- Under the edge of a swing-out laptop tray: gives hands a deep, smooth edge and stiffens the plate.
- Datum: the tray's swing axis at the plate's underside.
- The plate is 6.35 mm aluminium 5052. Its outline has corners (x, y, radius) at (-59.4, 0, 42), (68.6, -128, 30), (436, -128, 14), (436, 120, 14) and (60.6, 120, 30).
- Stowed, the long edge at y = 120 faces the cart's column, out of reach. The tray also latches 60 and 120 degrees out, and there hands reach that edge.
- Four M6 screw heads at radius 17 mm round the axis must stay reachable from below.
- A drawer case passes 33 mm below the plate.
- Load: 30 N at x = 264.
- Cleaned with disinfectant. 300 a year.

The rim follows the tray's whole outline. Left open along most of the long edge at y = 120, it would save about 340 mm of strip and the bend at the corner (436, 120), but it would suit only the stowed tray. Swung out, hands would also meet the open edge, 6.35 mm deep instead of 18, and the strip's cut ends. So the strip runs on round that corner, just as high and flush with the plate, until its ends meet on the long edge at x = 300, beyond the load. A weld fills the 0.2 mm between them and is ground flush.

It is one laser-cut strip of aluminium 5052-H32, 2.66 mm thick and 11.65 mm high, bent and rolled at five corners. Its outside lies flush with the plate. With the plate the edge is 18 mm deep, and about 20 mm stays free above the drawer case.

Between the long edges, with a rim on both sides, the section's second moment of area rises from about 5,300 to 10,800 mm⁴. Round the ear the inside radius is 39 mm, so a key reaches the screws at 17 mm. The strip is welded to the plate, which is of the same alloy, and coated with it.

The part in build123d (millimetres):

```python
"""Tray rim, about the tray's swing axis. z = 0 is its lower edge, 11.65 below the plate's underside."""

import math
from build123d import *

THIN = 1.52
THICK = 2.66
PLATE = 6.35
BEND = {THIN: 1.6, THICK: 3}  # inside radius of each gauge
TRAY_EDGE = 18
TRAY_EAR, TRAY_X, TRAY_Y = 42, (92, 436), (-128, 120)  # from the swing axis


def sin(degrees):
    return math.sin(math.radians(degrees))


def cos(degrees):
    return math.cos(math.radians(degrees))


def outline(*corners):
    """A face through corners (x, y), or (x, y, radius); (x, y, "via") is a point on an arc between its neighbours."""
    points = [Vector(c[0], c[1]) for c in corners]
    ends, edges, n = [], [], len(corners)
    for k, (p, corner) in enumerate(zip(points, corners)):
        ends.append((p, p))
        if len(corner) > 2 and corner[2] not in (0, "via"):
            u, v = (points[k - 1] - p).normalized(), (points[(k + 1) % n] - p).normalized()
            half, r = math.radians(u.get_angle(v)) / 2, corner[2]
            ends[k] = (p + u * (r / math.tan(half)), p + v * (r / math.tan(half)))
            edges.append(Edge.make_three_point_arc(ends[k][0], p + (u + v).normalized() * (r / math.sin(half) - r), ends[k][1]))
    for k, corner in enumerate(corners):
        start, end = ends[k][1], ends[(k + 1) % n][0]
        if corner[-1] == "via":
            edges.append(Edge.make_three_point_arc(ends[k - 1][1], start, end))
        elif corners[(k + 1) % n][-1] != "via" and (end - start).length > 1e-6:
            edges.append(Edge.make_line(start, end))
    face = Face(Wire.combine(edges)[0])
    return face if face.normal_at().Z > 0 else -face


def folded(t, *path):
    """The section of a bent sheet: one face follows the path, the metal lies to its left. A third number is an inside radius."""
    points = [Vector(p[0], p[1]) for p in path]
    lefts = [Vector(0, 0, 1).cross(b - a).normalized() for a, b in zip(points, points[1:])]
    near, far = [], []
    for k, p in enumerate(points):
        a, b = lefts[max(k - 1, 0)], lefts[min(k, len(lefts) - 1)]
        q, r, turn = p + (a + b) * (t / (1 + a.dot(b))), path[k][2] if len(path[k]) > 2 else BEND[t], a.cross(b).Z
        near.append((p.X, p.Y, 0 if abs(turn) < 1e-9 else r + t * (turn > 0)))
        far.append((q.X, q.Y, 0 if abs(turn) < 1e-9 else r + t * (turn < 0)))
    return outline(*near, *reversed(far))


def tray_corners(inset):
    """The tray's right side and the two slopes to its ear, about the swing axis."""
    x1, (y0, y1), r = TRAY_X[1], TRAY_Y, TRAY_EAR - inset
    slope = 45
    knee = lambda y, s: ((abs(y) - inset - r / cos(slope)), s * (abs(y) - inset), 30 - inset)
    return [(-r / sin(slope), 0, r), knee(y0, -1), (x1 - inset, y0 + inset, 14 - inset), (x1 - inset, y1 - inset, 14 - inset), knee(y1, 1)]


ear, front, nose, tail, rear = [(x, y, r - THICK) for x, y, r in tray_corners(0)]
seam = 300  # where the strip's ends meet, on the long edge
with BuildPart() as rim:  # goes all round; the weld fills the 0.2 between its ends and is ground flush
    extrude(folded(THICK, (seam, rear[1]), rear, ear, front, nose, tail, (seam + 0.2, tail[1])), TRAY_EDGE - PLATE)

result = rim.part
```
